A ceramic gas isolator stands on the end of a gas inlet inside a vacuum source, and this part holds it down. Take the inlet's end face as zero. The inlet, in 316L, has an M22 x 1.5 outside thread over its last 12 mm. On the face sits the isolator's metal foot: 20 mm in diameter up to 6 mm, then 15.7 mm up to 12 mm, then 14 mm ceramic. The foot must be drawn metal to metal onto the face, which squeezes an O-ring to its set height. The part is tightened from the front with a tool passed over the isolator; the neighbours leave a 100 mm circle free. It sees vacuum and about 125 °C, and 150 °C when the source is baked; no grease is allowed, and it is opened at service. We need 40 a year.

The foot has a shoulder between 15.7 and 20, so a union nut with an inner lip can pull it down without turning it. The lip's bore is 16, which passes the foot's neck, and the lip is 3 thick.

Behind the lip the bore is 20.5, just clear of the 20 mm foot. The M22 x 1.5 thread takes the first 12 mm. With the lip resting on the foot, 11 mm of thread are engaged. This stack makes the nut 20 long.

It is turned from 27 mm hexagon bar in 304L. The flats run the full length, so a box spanner reaches them from the front, and 2.5 of wall remains over the thread. Bare stainless on stainless would gall in vacuum without grease, so the nut is silver-plated by 3 µm.

The part in CadQuery (millimetres):

```python
"""Isolator nut. Z = 0 is its open, threaded end, 11 mm behind the inlet's end face once tightened; the lip is at the top."""

import math

import cadquery as cq

GLAND_D, GLAND_PITCH, GLAND_THREAD, GLAND_AF, GLAND_L, GLAND_LIP, GLAND_BORE = 22, 1.5, 12, 27, 20, 3, 16  # M22 x 1.5


def hexagon(across_flats, height):
    return cq.Workplane("XY").polygon(6, across_flats / math.cos(math.pi / 6)).extrude(height)


nut = (
    hexagon(GLAND_AF, GLAND_L)
    .faces("<Z").workplane().hole(GLAND_BORE)
    .faces("<Z").workplane().hole(GLAND_D - GLAND_PITCH, GLAND_L - GLAND_LIP)
    .faces("<Z").workplane().hole(GLAND_D, GLAND_THREAD)
)

result = nut
```
